- Front cover for the hip of a robot's fixed pedestal; it also carries a level light bar.
- Datum: pedestal axis at bench height; x left, y back, z up, in mm.
- Frame: two side plates with outer faces at x = ±88.35 and front edges that reach y = -76. Each has M4 threads at (y, z) = (-52, 235) and (-50, 175).
- Adjoining covers: the rear half starts at y = -9.7, the thigh ends at z = 136, the waist starts at z = 332.6.
- Side panels lie at x = ±106.5, arched at radius 78 about (y, z) = (-23, 208). They go on last and hide what is under them. Each needs a hold for a 2.9 mm tapping screw at (-82, 240).
- Light: diffuser 96 x 8 x 2 with pointed ends, centred at z = 268; LED tape 72 x 4 x 1.5 behind it, with a lead to the inside.
- Load: a push by hand. Dry laboratory.
- 50 a year.

At 50 a year a mould for this shape can't pay, so it is sintered in PA12 and painted, with a general wall of 3 mm.

Four 14 mm bosses reach in to the side plates. Their counterbores leave 3.5 mm under the M4 heads, and all four lie inside the panels' arches, so no screw shows. Two 8 mm bosses with 2.3 mm pilots take the panels' tapping screws.

The front swells into a block that reaches y = -140, and the light sits in its face. The diffuser's recess is 2 mm deep with 0.15 mm of play along its sides. Behind it a 4.4 mm channel goes down to 5 mm, so the 1.5 mm tape lies 1.5 mm behind the diffuser. A thickened bed closes the channel from behind, and a 3.5 mm hole lets the lead through.

The edges stop at y = -10.3, z = 136.6 and z = 332, which leaves seams of 0.6 mm to the other covers.

CAD program (CadQuery, mm):

```python
"""Pelvis front."""

import math
import cadquery as cq

LEFT, RIGHT = 1, -1
SEAM = 0.6  # between covers
WALL = 3  # of covers
CLEARANCE = {1.6: 2, 2: 2.4, 2.5: 2.9, 3: 3.4, 4: 4.5, 5: 5.5}
TAPPING_PILOT = 2.3

HIP_Y, HIP_Z, HIP_R, HIP_LEAN = -23, 208, 78, (29, 26.5)  # lean of the front and the rear edge
THIGH_X, THIGH_INSET, THIGH_TOP, PELVIS_TOP = 106.5, 4, 136, 332
PELVIS_ROWS = ((146, 105, -104, 74, 5), (220, 105, -114, 82, 5), (290, 105, -120, 84, 5), (330, 104.5, -116, 80, 4.5), (362, 102, -104, 72, 4),
               (379.5, 98, -95, 65, 3.6))
BUCKLE = ((150, 50, -116), (161, 53, -128), (274, 52, -140), (284, 52, -135), (306, 50, -112))  # z, half width, front of the block
BUCKLE_FLANK = 40  # degrees
PANEL_SCREWS = ((-82, 240),)
PEDESTAL_SCREWS = ((-52, 235), (-50, 175))
PELVIS_SPLIT = -10
STRIP_T = 2
STRIP_W = 8
FRONT_STRIP = (96, 268)
PLATE_T = 6.35
CHEEK_X = 82


def polar(r, angle):
    return cq.Vector(r * math.cos(math.radians(angle)), r * math.sin(math.radians(angle)), 0)


def running(steps):
    """Running totals, from 0."""
    totals = [0]
    for step in steps:
        totals.append(totals[-1] + step)
    return totals


def last_below(run, s):
    return sum(r <= s for r in run) - 1


def even(rows, count):
    """Rows at even steps, on curves that pass through the given ones without overshooting."""
    steps = [math.hypot(b[0] - a[0], max(abs(v - u) for u, v in zip(a[1:-1], b[1:-1]))) for a, b in zip(rows, rows[1:])]
    rates = [[(v - u) / h for u, v in zip(a, b)] for a, b, h in zip(rows, rows[1:], steps)]
    slopes = [rates[0], *([2 * p * q / (p + q) if p * q > 0 else 0 for p, q in zip(a, b)] for a, b in zip(rates, rates[1:])), rates[-1]]
    run, out = running(steps), []
    for i in range(count):
        s = i * run[-1] / (count - 1)
        k = min(last_below(run, s), len(steps) - 1)
        t, h = (s - run[k]) / steps[k], steps[k]
        out.append([(1 + 2 * t) * (1 - t) ** 2 * a + t * (1 - t) ** 2 * h * p + t * t * (3 - 2 * t) * b + t * t * (t - 1) * h * q
                    for a, b, p, q in zip(rows[k], rows[k + 1], slopes[k], slopes[k + 1])])
    return out


def oval(z, half, front, back, fullness):
    """A superellipse that starts at the back."""
    bend = lambda v: math.copysign(abs(v) ** (2 / fullness), v)
    fine = [cq.Vector(-half * bend(math.sin(t)), (front + back) / 2 + (back - front) / 2 * bend(math.cos(t)), z)
            for t in (k * math.pi / 400 for k in range(801))]
    run = running((b - a).Length for a, b in zip(fine, fine[1:]))
    points = []
    for k in range(28):
        s = run[-1] * k / 28
        i = last_below(run, s)
        points.append(fine[i] + (fine[i + 1] - fine[i]) * ((s - run[i]) / (run[i + 1] - run[i])))
    return cq.Wire.assembleEdges([cq.Edge.makeSpline(points, periodic=True, parameters=list(range(29)))])


def skin(wall=0.0):
    """A smooth body along z; with wall, the room inside it."""
    rows = even(PELVIS_ROWS, 16)
    if wall:
        near = [(rows[max(k - 1, 0)], rows[min(k + 1, len(rows) - 1)]) for k in range(len(rows))]
        thick = lambda a, b, i: wall * min(math.hypot(1, (b[i] - a[i]) / (b[0] - a[0])), 4)
        rows = [[r[0], r[1] - thick(a, b, 1), r[2] + thick(a, b, 2), r[3] - thick(a, b, 3), r[4]] for r, (a, b) in zip(rows, near)]
        rows[0][0] += wall
        rows[-1][0] += 1
    return cq.Workplane(obj=cq.Solid.makeLoft([oval(*r) for r in rows]))


def buckle(wall=0.0):
    """The block in front of the pelvis."""
    lean = math.tan(math.radians(BUCKLE_FLANK))
    sections = []
    for k, (z, half, front) in enumerate(BUCKLE):
        z += wall if k < 2 else -wall
        half -= wall / 2
        front += wall * 1.2
        root = half + (-90 - front) * lean
        section = cq.Sketch().polygon([(half, front), (root, -90), (-root, -90), (-half, front), (half, front)]).vertices("<Y").fillet(5)
        sections.append(section.moved(cq.Location(cq.Vector(0, 0, z))))
    return cq.Workplane("XY").placeSketch(*sections).loft(ruled=True)


def thigh(wall=0.0):
    """An arch about the hip and two edges that lean back to the floor."""
    r, bottom, hip = HIP_R - THIGH_INSET - wall, 0.5 - wall, cq.Vector(HIP_Y, HIP_Z, 0)
    front, top, rear = hip + polar(r, 180 + HIP_LEAN[0]), hip + polar(r, 110), hip + polar(r, HIP_LEAN[1])
    feet = [p.x + (p.y - bottom) * math.tan(math.radians(lean)) for p, lean in zip((front, rear), HIP_LEAN)]
    return (
        cq.Workplane("YZ")
        .moveTo(front.x, front.y)
        .lineTo(feet[0], bottom)
        .lineTo(feet[1], bottom)
        .lineTo(rear.x, rear.y)
        .threePointArc((top.x, top.y), (front.x, front.y))
        .close()
        .extrude(THIGH_X - wall, both=True)
    )


def rods(d, points, side, start, end):
    """Along x, at points in (y, z)."""
    return cq.Workplane("YZ", origin=(side * start, 0, 0)).pushPoints(points).circle(d / 2).extrude(side * (end - start))


def strip_outline(plane, length, play=0.0):
    """A light strip with pointed ends."""
    half, w = length / 2 + 2 * play, STRIP_W / 2 + play
    return plane.polyline([(-half, -0.8 - play), (10 - half, -w), (half - 10, -w), (half, -0.8 - play),
                           (half, 0.8 + play), (half - 10, w), (10 - half, w), (-half, 0.8 + play)]).close()


part = skin().union(buckle()).union(thigh())
part = part.cut(skin(WALL)).cut(buckle(WALL)).cut(thigh(WALL))
part = part.intersect(
    cq.Workplane("XY", origin=(0, -200, THIGH_TOP + SEAM))
    .box(300, 200 + PELVIS_SPLIT - SEAM / 2, PELVIS_TOP - THIGH_TOP - SEAM, centered=(True, False, False))
)

# They reach in to the cheeks; below the waist, the hip panels hide their screws.
inner = CHEEK_X + PLATE_T
for side in (LEFT, RIGHT):
    part = (
        part.union(rods(14, PEDESTAL_SCREWS, side, inner, THIGH_X - 1))
        .cut(rods(CLEARANCE[4], PEDESTAL_SCREWS, side, inner, 120))
        .cut(rods(8.5, PEDESTAL_SCREWS, side, inner + 3.5, 120))
        .union(rods(8, PANEL_SCREWS, side, THIGH_X - 9, THIGH_X - 1))
        .cut(rods(TAPPING_PILOT, PANEL_SCREWS, side, THIGH_X - 10, 120))
    )

# A trough behind the wall holds the LED tape; the diffuser closes it.
length, z = FRONT_STRIP
(z0, _, y0), (z1, _, y1) = BUCKLE[1:3]
place = cq.Workplane(cq.Plane(origin=(0, y0 + (y1 - y0) * (z - z0) / (z1 - z0), z), xDir=(1, 0, 0), normal=(0, z0 - z1, y1 - y0)))
part = (
    part.union(place.workplane(offset=-7).rect(length + 3, STRIP_W + 4).extrude(6))
    .cut(strip_outline(place.workplane(offset=-STRIP_T), length, 0.15).extrude(6 + STRIP_T))
    .cut(place.workplane(offset=-5).rect(length - 22, 4.4).extrude(5))
    .cut(place.workplane(offset=-8).center(length / 2 - 14, 0).circle(3.5 / 2).extrude(4))
)

result = part
```
